- Guides the shuttle that reverses an air motor; clamped between the cylinder and a flat plate in a 29 mm sleeve.
- Datum: front face, on the cylinder.
- Shuttle, 10.2 mm long, moving 0.8 mm rearward from the datum. Lands: 15.97 mm across from 0.7 to 3.2 mm, and 14.47 mm across from 4.5 mm to its rear end. They seal by fit alone.
- Air at 6.3 bar enters through the plate. With the shuttle forward it must flow round the rear rim to a 2.5 mm hole in the cylinder, 11.7 mm above the axis.
- Air leaking into the step between the lands must escape, or it holds the shuttle forward.
- Exhaust passes along both sides, where the cylinder has flats 22 mm apart.
- Two 2 mm pins, 11.7 mm from the axis, at 35 and 200 degrees from the top, clockwise as seen from the rear.
- Oil mist, about 5,900 cycles a minute; 6,000 pieces a year.

Shuttle length plus travel fixes the chest at 11 mm. It is turned and milled from 16MnCr5, hardened, and ground to 16 and 14.5 mm, which leaves the lands 0.03 mm of play.

A relief 16.6 mm across and 2 mm long parts the two bores. It gives the grinding wheel its run-out and collects the leakage. A 1.8 mm vent leads from it to each side flat, into the exhaust.

At the rear the bore opens to 17 mm for 2.5 mm. This gallery takes the air that comes round the shuttle's rim, and a notch leads it up to the 2.5 mm feed hole.

The flats match the cylinder's, so the exhaust ways run straight on. The pin holes are 2.5 mm, loose on the 2 mm pins; their uneven angles stop the chest going on half a turn out.

The part in FreeCAD (millimetres):

```python
"""Valve chest."""

from math import cos, radians, sin

import FreeCAD as App
import Part
from FreeCAD import Vector

EDGE = 0.3
RELIEF = 2
STACK_D, STACK_FLATS = 28.9, 22
FEED_D = 2.5
FEED_R = 11.7
NOTCH_W = 3.2
NOTCH_R = 11.4
GALLERY_D = 17
GALLERY_L = 2.5
PIN_HOLE = 2.5
PIN_ANGLES = (35, 200)
CHEST_L, CHEST_STEP, LARGE_LAND, SMALL_LAND, VENT_D, VENT_AT = 11, 6, 16, 14.5, 1.8, 5
PINS = [(FEED_R * sin(radians(angle)), FEED_R * cos(radians(angle))) for angle in PIN_ANGLES]

X_AXIS = Vector(1, 0, 0)


def turned(points):
    """Revolves a closed profile of (x, radius) points about X."""
    outline = [Vector(x, r, 0) for x, r in points]
    face = Part.Face(Part.makePolygon([*outline, outline[0]]))
    return face.revolve(Vector(0, 0, 0), X_AXIS, 360)


def bored(x, *steps):
    """Revolves steps of (diameter, length) about X, from x on."""
    points = [(x, 0)]
    for d, length in steps:
        points += [(x, d / 2), (x + length, d / 2)]
        x += length
    return turned([*points, (x, 0)])


def feed_passage(notch_x, depth):
    """The lengthwise hole to the front of the piston, and the notch that joins it to the bore."""
    feed = Part.makeCylinder(FEED_D / 2, CHEST_L, Vector(0, 0, FEED_R), X_AXIS)
    left = Vector(notch_x, -NOTCH_W / 2, NOTCH_R)
    top = Vector(notch_x, 0, NOTCH_R + NOTCH_W / 2)
    right = Vector(notch_x, NOTCH_W / 2, NOTCH_R)
    left_foot = Vector(notch_x, -NOTCH_W / 2, 0)
    right_foot = Vector(notch_x, NOTCH_W / 2, 0)
    outline = Part.Wire([
        Part.LineSegment(left_foot, left).toShape(),
        Part.Arc(left, top, right).toShape(),
        Part.LineSegment(right, right_foot).toShape(),
        Part.LineSegment(right_foot, left_foot).toShape(),
    ])
    notch = Part.Face(outline).extrude(Vector(depth, 0, 0))
    return feed.fuse(notch)


bore = bored(0, (LARGE_LAND, CHEST_STEP - RELIEF), (LARGE_LAND + 0.6, RELIEF),
             (SMALL_LAND, CHEST_L - CHEST_STEP - GALLERY_L), (GALLERY_D, GALLERY_L))
# lets what leaks past the lands out to both flats, so that the shuttle's step stays free
vent = Part.makeCylinder(VENT_D / 2, 2 * STACK_FLATS, Vector(VENT_AT, -STACK_FLATS, 0), Vector(0, 1, 0))
pins = [Part.makeCylinder(PIN_HOLE / 2, CHEST_L, Vector(0, y, z), X_AXIS) for y, z in PINS]

chest = turned([
    (0, 0),
    (0, STACK_D / 2 - EDGE),
    (EDGE, STACK_D / 2),
    (CHEST_L - EDGE, STACK_D / 2),
    (CHEST_L, STACK_D / 2 - EDGE),
    (CHEST_L, 0),
])
flats = Part.makeBox(4 * CHEST_L, STACK_FLATS, 2 * STACK_D, Vector(-2 * CHEST_L, -STACK_FLATS / 2, -STACK_D))
chest = chest.common(flats)
for tool in (bore, feed_passage(CHEST_L - GALLERY_L, GALLERY_L), vent, *pins):
    chest = chest.cut(tool)

result = chest.removeSplitter()
Part.show(result)
```
